- Carries a ring magnet on a mower's height-adjustment tube, so that a fixed sensor can read the tube's angle.
- Tube: aluminium, 30 mm outside, 2 mm wall. It turns slowly through about 160°.
- Datum: the inner face of the tube's bearing flange, distances along the tube away from it.
- Magnet: 46 mm outside, 36 mm bore, 5 mm long; it must lie from 2 to 7.
- Bolt heads on the flange come in to a radius of 24.4 mm. The sensor comes in to 25 mm.
- The tube is free from 7 to 60.
- The angle is set at assembly and must then stay put. No drive passes through.
- Outdoors under a cover; 1,000 a year.

The magnet must run true and be set to an angle by hand, so I make a clamping ring with a spigot, turned from aluminium bar in line with its bore.

The bore is 30.2 mm, to slide along the tube. A 35.9 mm spigot, 5 mm long, centres the magnet, which is glued on against the shoulder. The body is 46 mm across, like the magnet, so nothing stands further out toward the bolt heads and the sensor.

That diameter also suits the fastening. From the tube to the rim is 8 mm, so an M6 x 8 set screw ends flush. The body is 12 mm wide, with the screw in the middle.

The tube wall is only 2 mm thick, so the screw is limited to 0.7 N·m. That is enough, because it holds nothing but the ring and its magnet.

The model, in CadQuery:

```python
"""Magnet holder. The tube runs along z; z = 0 lies 19 mm from the bearing flange, and z points toward the flange."""

import cadquery as cq

LIFT_D = 30

RING_BORE, RING_W = LIFT_D + 0.2, 12
STOP_RING_PROFILE = [(22.5, 0), (23, 0.5), (23, RING_W - 0.5), (22.5, RING_W)]
MAGNET_HOLDER_PROFILE = [*STOP_RING_PROFILE, (17.95, RING_W), (17.95, RING_W + 4.5), (17.45, RING_W + 5)]


def set_collar(profile):
    r, top = RING_BORE / 2, profile[-1][1]
    ring = (
        cq.Workplane("XZ")
        .polyline([(r, 0.5), (r + 0.5, 0), *profile, (r + 0.5, top), (r, top - 0.5)])
        .close()
        .revolve(360, (0, 0, 0), (0, 1, 0))
    )
    screw_hole = cq.Workplane("XZ", origin=(0, 20, RING_W / 2)).circle(6 / 2).extrude(8, both=True)
    return ring.cut(screw_hole)


result = set_collar(MAGNET_HOLDER_PROFILE)
```
